Plastic guide shoes inside a sealed helium housing wear slowly. A fitter must be able to reset each one from outside without opening the housing, and this part carries the shoe and sets it. Depths count inward from the housing's side face.

- Housing: aluminium; recess 12 mm across and 9 mm deep with a lead-in, then an M8 thread as far as 28.5 mm.
- Shoe: its back lies at 29 mm when new. It is 4.5 mm thick there, with a 4.1 mm hole through to the running face.
- Adjustment: at least 0.5 mm inward. The setting must hold under vibration.
- Thrust from the shoe: 113 N.
- Gas: helium at up to 25 bar inside, no yield at 1.5 times, room air outside. A standard 8.5 × 2 mm O-ring should seal it.
- Nothing may stand out from the side face of a new machine.
- Two a machine, so 600 a year.

One turned piece can seal, adjust and carry the shoe. I make it of nickel silver, which cuts cleanly and needs no plating indoors.

The head is 11.9 mm across and 8 mm long. It starts flush with the housing and has 1 mm of recess left below it, more than the adjustment asked. Its groove is 8.8 mm at the root, which squeezes the 2 mm O-ring by 20% at every setting.

Gas pushes the head outward with at most 3.75 × π/4 × 12² = 424 N at proof pressure. In the 6.2 mm thread relief that is 424 / 30 = 14 MPa. The M8 thread engages over 18 mm, and threadlocker holds the setting.

At the inner end a shoulder presses on the shoe's back. A 4 mm tip, 3.5 mm long, locates the shoe and stops 1 mm short of its running face. The screwdriver slot is 1.5 mm deep, which leaves 2 mm of metal above the O-ring groove.

The part in build123d (millimetres):

```python
"""Side screw."""

from build123d import *

GLAND_W = 2.7
GLAND_RADIAL = 1.6
HALF = 62.5
WAY_Y = 29
SHOE_BACK = 4.5
SIDE_HEAD_D, SIDE_SLOT = 12, 1.5
SIDE_HEAD_L = 8
SIDE_TIP_D = 4
SIDE_TIP_L = 3.5
SIDE_L = HALF - WAY_Y - SHOE_BACK + SIDE_TIP_L
SIDE_SCREW = [(0, -SIDE_L), (SIDE_TIP_D, -SIDE_L, 0.3), (SIDE_TIP_D, SIDE_TIP_L - SIDE_L), (8, SIDE_TIP_L - SIDE_L, 0.9), (8, -SIDE_HEAD_L),
              (SIDE_HEAD_D - 0.1, -SIDE_HEAD_L, 0.3), (SIDE_HEAD_D - 0.1, 0, 0.3), (0, 0)]
SIDE_GLAND, SIDE_RELIEF = (SIDE_HEAD_D - 2 * GLAND_RADIAL, -6.2, -6.2 + GLAND_W), (6.2, -SIDE_HEAD_L - 2.5, -SIDE_HEAD_L)


def chamfered(outline):
    """The corners of a half section as (radius, z), with its chamfers cut."""
    points, corners = [Vector(p[0] / 2, p[1]) for p in outline], []
    for k, p in enumerate(points):
        sides = (points[k - 1], points[(k + 1) % len(points)])
        corners += [p + (q - p).normalized() * outline[k][2] for q in sides] if len(outline[k]) > 2 else [p]
    return [(p.X, p.Y) for p in corners]


def turned(outline, mode=Mode.ADD):
    revolve(Face(Wire.make_polygon([(r, 0, z) for r, z in chamfered(outline)])), Axis.Z, mode=mode)


def grooved(*grooves, open_to=200):
    for d, low, high in grooves:
        turned([(d, low), (open_to, low), (open_to, high), (d, high)], Mode.SUBTRACT)


DOWN = (Align.CENTER, Align.CENTER, Align.MAX)

with BuildPart() as screw:
    turned(SIDE_SCREW)
    grooved(SIDE_GLAND, SIDE_RELIEF)
    Box(SIDE_HEAD_D, SIDE_SLOT, SIDE_SLOT, align=DOWN, mode=Mode.SUBTRACT)

result = screw.part
```
